Half of the magnetic core of a 100 kHz transformer; two of them meet face to face inside a coil. The joint plane is the datum.

- Outline to ETD49, IEC 63093-6.
- The centre leg enters a round bore, 17.0 mm at its narrowest.
- The coil's flange is 35.8 mm in diameter and its outer face is 17.6 mm from the joint. It must not hold the joint open.
- The seat round the back is 17.2 x 50.2 mm at its tightest.
- A spring clip presses on the back, 24.7 mm from the joint, with about 50 N.
- Flux swings to 0.08 T in the centre leg and returns through both sides; no section should be tighter than the leg.
- 200,000 a year.

At 100 kHz the core has to be MnZn ferrite. The powder is pressed along the legs, so nothing is undercut in that direction, then sintered. Sintering leaves the faces uneven, so the three mating faces are ground in one pass to one plane.

The centre leg is 16.3 mm, which leaves 0.35 all round in the bore, and has 209 mm². Each return path needs half of that, 104 mm². The back is 6.6 thick by 16.4 wide, or 108 mm², and each outer leg has about 106.

The window is 37.0 across and 18.1 deep. That clears the flange by 0.6 at the side and 0.5 at the end, so the ferrite faces always meet first. The outline of 16.4 x 48.7 drops into the seat with play. Corners are rounded to 0.6 and end edges broken by 0.1, because sharp ferrite chips.

CAD program (OpenSCAD, mm):

```openscad
// Core half. The ground faces lie at y = 0.

$fn = 192;

CORE_W = 48.7;
CORE_T = 16.4;
CORE_L = 24.7;
CORE_R = 0.6;
LEG_D = 16.3;
WINDOW_D = 37.0;
WINDOW_L = 18.1;
CORE_EDGE = 0.1;
EDGE_R = 0.3;

eps = 0.01;

// The plane square to the coil's axis at y; it looks toward -Y.
module across(y) {
    translate([0, y, 0]) rotate([90, 0, 0]) children();
}

module rounded_rectangle(w, h, r) {
    offset(r = r) square([w - 2 * r, h - 2 * r], center = true);
}

// The whole block, chamfered around both ends.
module block() {
    hull() {
        linear_extrude(CORE_L)
            rounded_rectangle(CORE_T - 2 * CORE_EDGE, CORE_W - 2 * CORE_EDGE, CORE_R - CORE_EDGE);
        translate([0, 0, CORE_EDGE])
            linear_extrude(CORE_L - 2 * CORE_EDGE)
                rounded_rectangle(CORE_T, CORE_W, CORE_R);
    }
}

// A round as deep as the window; at the ground face its edge
// flares (side = 1) or tapers (side = -1) by the chamfer.
module edged_round(r, side, below = 0, above = 0) {
    rotate_extrude()
        polygon([
            [0, -below],
            [r, -below],
            [r, WINDOW_L - CORE_EDGE],
            [r + side * (CORE_EDGE + above), WINDOW_L + above],
            [0, WINDOW_L + above]
        ]);
}

// Rounds the sharp edge where the window leaves the side of the core.
module edge_cutter() {
    x = CORE_T / 2 - EDGE_R;
    d = WINDOW_D / 2 + EDGE_R;
    y = sqrt(d * d - x * x);
    k = (WINDOW_D / 2 - 0.5) / d;

    difference() {
        linear_extrude(WINDOW_L + eps)
            polygon([
                [x, y],
                [x * k, y * k],
                [CORE_T / 2 + eps, y * k],
                [CORE_T / 2 + eps, y]
            ]);
        translate([x, y, 0])
            edged_round(EDGE_R, -1, below = eps, above = 2 * eps);
    }
}

module core() {
    difference() {
        block();
        translate([0, 0, CORE_L - WINDOW_L]) {
            edged_round(WINDOW_D / 2, 1, above = eps);
            for (i = [0, 1], j = [0, 1])
                mirror([i, 0, 0]) mirror([0, j, 0]) edge_cutter();
        }
    }
    // Centre leg
    translate([0, 0, CORE_L - WINDOW_L])
        edged_round(LEG_D / 2, -1, below = eps);
}

across(CORE_L) core();
```
